- Job: clamp the two copper jaws of a fuse clip from outside, so that they keep their grip on a link's cap when warm. Add about 15 N to each jaw with a link in.
- Datum: the back face of the clip's flat base. The jaws rise square from it, 7 wide and 1.2 thick, with outer corners of radius 2.4.
- Over their outer faces the jaws measure 16.4 as made and 16.7 on a 14.3 mm cap. Empty, they may be drawn in to about 16.
- The cap's axis lies 15.1 above the datum; upper clips' jaws lose 1.4 of one edge there. From 16.8 up the jaws flare outward.
- Room: a housing rib lies 0.95 behind the datum, side walls 11.5 either side of the middle. A lip stands 3.65 from the jaws' centreline, at one edge.
- Indoors, up to 40 °C; links lose 5 W.
- 200,000 a year.

Copper slackens when warm, so steel adds the grip. Hard 301 stainless strip, stamped and folded into a U, clamps both jaws at once. At 0.8 thick it fits the 0.95 gap behind the clip.

The legs lean in 4 degrees, so only their tips touch the jaws, 15.1 up and level with the cap's axis. They are formed 3 degrees further in than they sit, which bends each tip 0.8; a link adds 0.3. For 15.5 legs on a 19.1 base, 5 wide, that gives 190,000 x 0.213 x 1.1 / (15.5² x 14.7) = 12.6 N. Rounded corners stiffen it a little; the force is to be tested. Strip 0.6 thick would give only 42 % of it.

At 15 N the base sees 15 x 15.5 x 6 / (5 x 0.8²) = 436 MPa, under half the yield of full-hard strip. The bends have an inside radius of 3.2, four thicknesses, so that hard strip doesn't crack.

The model, in FreeCAD:

```python
"""Backing spring."""

from math import cos, radians, sin, tan

import FreeCAD as App
import Part
from FreeCAD import Vector

STRIP = 1.2
JAW_GAP = 14
JAW_REACH = 15.1
BACKING_T = 0.8
BACKING_R = 3.2
BACKING_W = 5
BACKING_LEAN = 4
BACKING_BITE = 0.15


def walk(start, *legs):
    """Points along legs of (length, heading)."""
    points = [start]
    for length, heading in legs:
        points.append((points[-1][0] + length * cos(radians(heading)), points[-1][1] + length * sin(radians(heading))))
    return points


BACKING_L = (JAW_REACH + BACKING_T / 2) / cos(radians(BACKING_LEAN))
BACKING = walk((JAW_GAP / 2 + STRIP + BACKING_T / 2 - BACKING_BITE + BACKING_L * sin(radians(BACKING_LEAN)), -BACKING_T / 2), (BACKING_L, 90 + BACKING_LEAN))


def u_shape(leg):
    return [(-x, z) for x, z in reversed(leg)] + leg


radius = BACKING_R
thickness = BACKING_T
width = BACKING_W


def skin(offset):
    """Points along one skin of the strip, offset outwards from its middle line."""
    foot, tip = BACKING
    bend = radius + thickness / 2
    centre = (foot[0] - bend * tan(radians((90 + BACKING_LEAN) / 2)), foot[1] + bend)
    headings = (-90, (BACKING_LEAN - 90) / 2, BACKING_LEAN)
    leg = [walk(centre, (bend + offset, heading))[-1] for heading in headings]
    leg.append(walk(tip, (offset, BACKING_LEAN))[-1])
    return [Vector(x, -width / 2, z) for x, z in u_shape(leg)]


def skin_edges(p):
    """Leg, bend, base, bend and leg through the eight points of a skin."""
    return [
        Part.LineSegment(p[0], p[1]).toShape(),
        Part.Arc(p[1], p[2], p[3]).toShape(),
        Part.LineSegment(p[3], p[4]).toShape(),
        Part.Arc(p[4], p[5], p[6]).toShape(),
        Part.LineSegment(p[6], p[7]).toShape(),
    ]


outer = skin(thickness / 2)
inner = skin(-thickness / 2)[::-1]
outline = Part.Wire(
    skin_edges(outer)
    + [Part.LineSegment(outer[-1], inner[0]).toShape()]
    + skin_edges(inner)
    + [Part.LineSegment(inner[-1], outer[0]).toShape()]
)

result = Part.Face(outline).extrude(Vector(0, width, 0))
Part.show(result)
```
